Two small valves in a vacuum pump's scroll each need a closure that also serves the valve behind it. Depths are from the port's outer face, in mm.
- Port: G1/8 thread 7.5 deep, then 8.8 bore to the valve's seat at 22. O-ring 10 × 1.5 in a recess 13.6 in diameter at the face.
- Poppet: 17 long, with a stem 3.9 in diameter pointing outward. It has to be guided and to stop after 2 mm of lift.
- Spring: 5 outside, 8 long when fitted, behind the poppet's head at 19.
- Side passages, the nearest 6 in diameter and centred at 17, carry the gas and must stay open.
- A fan turns close by: nothing may stand more than 4 outside the face.
- About 1 bar, 70 °C, gas sometimes damp; helium-tight.
- 6,000 a year.

One turned piece of 6061-T6 does four jobs: it closes the port, seats the spring, and guides and stops the poppet. It expands with the aluminium scroll round it.

Beyond the thread, a nose 8 mm in diameter runs in to 11 mm. That is where the 8 mm spring has to end, and it stops 3 mm short of the side passage. A 4 mm bore guides the 3.9 stem. With the valve shut, the stem's end lies 5 mm deep; the bore's floor is at 3, so the lift is 2 mm. The chamfer at the bore's mouth centres the spring and leads the stem in.

The head is only 3 mm high because of the fan. A hexagon 14 mm across flats gives a socket enough grip at that height, and its flat underside covers the O-ring. A relief behind the thread lets the head seat fully.

The model, in CadQuery:

```python
"""Valve plug. It keeps a valve in the fixed scroll: it seats the spring, and guides and stops the poppet."""

import math

import cadquery as cq

LEAD = 0.5
G18 = (9.728, 0.907, 10)
PLUG_D = 16
PLUG_H = 3
PLUG_AF = 14
PLUG_L = 6
VALVE_DEPTH = 22
LIFT = 2
GUIDE_D = 8
GUIDE_L = 11
GUIDE_BORE = 4
POPPET_L = 17
VALVE_STOP = VALVE_DEPTH - POPPET_L - LIFT


def turned(profile):
    """A solid of revolution about z, from (diameter, z) points."""
    return (
        cq.Workplane("XZ")
        .polyline([(d / 2, z) for d, z in profile])
        .close()
        .revolve(360, (0, 0, 0), (0, 1, 0))
    )


def spigot(thread, length):
    """Profile of a port's male thread and its relief, up from the shoulder at z = 0."""
    d, pitch, _ = thread
    root, relief = round(d - 1.45 * pitch, 1), round(1.5 * pitch, 1)
    return [(root, 0), (root, relief), (d, relief), (d, length - (d - root) / 2), (root, length)]


def hexagon(across):
    return cq.Workplane("XY").polygon(6, across / math.cos(math.pi / 6))


GUIDE = [(GUIDE_D, PLUG_L), (GUIDE_D, GUIDE_L)]
nose = [*GUIDE, (GUIDE_BORE + 2 * LEAD, GUIDE_L), (GUIDE_BORE, GUIDE_L - LEAD), (GUIDE_BORE, VALVE_STOP), (0, VALVE_STOP)]

plug = turned(
    [(0, -PLUG_H), (PLUG_AF, -PLUG_H), (PLUG_D, 0.5 - PLUG_H), (PLUG_D, 0), *spigot(G18, PLUG_L), *nose]
).intersect(hexagon(PLUG_AF).extrude(VALVE_DEPTH, both=True))

result = plug
```
